Between the copper in each slot of a motor's stator and the steel round it there has to be insulation. Radii count from the motor's axis, lengths from the core's middle.
- Slot: 7.15 mm wide at radius 48.6, where the tooth tips begin. Its flanks open outward at 15° to each other and run into a round bottom of radius 5.1, centred at radius 60.5. Area 144 mm².
- Core: stamped steel, ending at ±70 mm.
- Coil side: 48 turns of two 0.9 mm wires, pushed in from the bore after the insulation.
- Winding heads: begin at ±76 mm.
- Slot wedge: closes the slot from radius 48.6 to 52.6, inside the insulation.
- Supply of 400 or 690 V, with about 400 V across each phase. The wound core is dipped in varnish.
- 24 slots in a motor, 720,000 pieces a year.

Every wire must be kept off the steel, at the flanks, at the slot's bottom and at the sharp end faces of the core. One piece of polyester film does all three. It is cut on a steel-rule die and formed warm round a mandrel, which suits a constant section and 720,000 pieces a year.

The section is a U that follows the slot's flanks and round bottom. It is open towards the bore, so the wires can go in. Its legs reach up to the tooth tips at radius 48.6, which gives the wedge 4 mm of film to lap.

The film is 0.25 mm thick. Over a developed width of 39.6 mm it takes 39.6 x 0.25 = 10 mm² of the slot's 144, so little room is lost to the copper.

At 148 mm it stands 4 mm out of the core at each end, where the wires leave the slot, and stops 2 mm short of the winding heads. The film's grade has still to be confirmed against the winding's hottest spot.

CAD program (build123d, mm):

```python
"""Slot liner."""

from math import cos, radians, sin, tan
from build123d import *

SLOTS = 24
TOOTH = 5.6
SLOT_FROM = 48.6
SLOT_CENTRE = 60.5
LINER_T = 0.25
LINER_L = 148
CUT = Mode.SUBTRACT


def slot_flank(inset, x):
    """Half the width of a slot at x."""
    half = radians(180 / SLOTS)
    return x * tan(half) - (TOOTH / 2 + inset) / cos(half)


def stator_slot(inset, start):
    """A slot along +x between parallel teeth, with a round bottom."""
    half = radians(180 / SLOTS)
    radius, mouth = SLOT_CENTRE * sin(half) - TOOTH / 2 - inset, slot_flank(inset, start)
    x, y = SLOT_CENTRE - radius * sin(half), radius * cos(half)
    with BuildSketch() as slot:
        with BuildLine():
            Polyline((x, y), (start, mouth), (start, -mouth), (x, -y))
            ThreePointArc((x, -y), (SLOT_CENTRE + radius, 0), (x, y))
        make_face()
    return slot.sketch


with BuildPart() as liner:
    with BuildSketch():
        add(stator_slot(0, SLOT_FROM))
        add(stator_slot(LINER_T, SLOT_FROM), mode=CUT)
    extrude(amount=LINER_L / 2, both=True)

result = liner.part
```
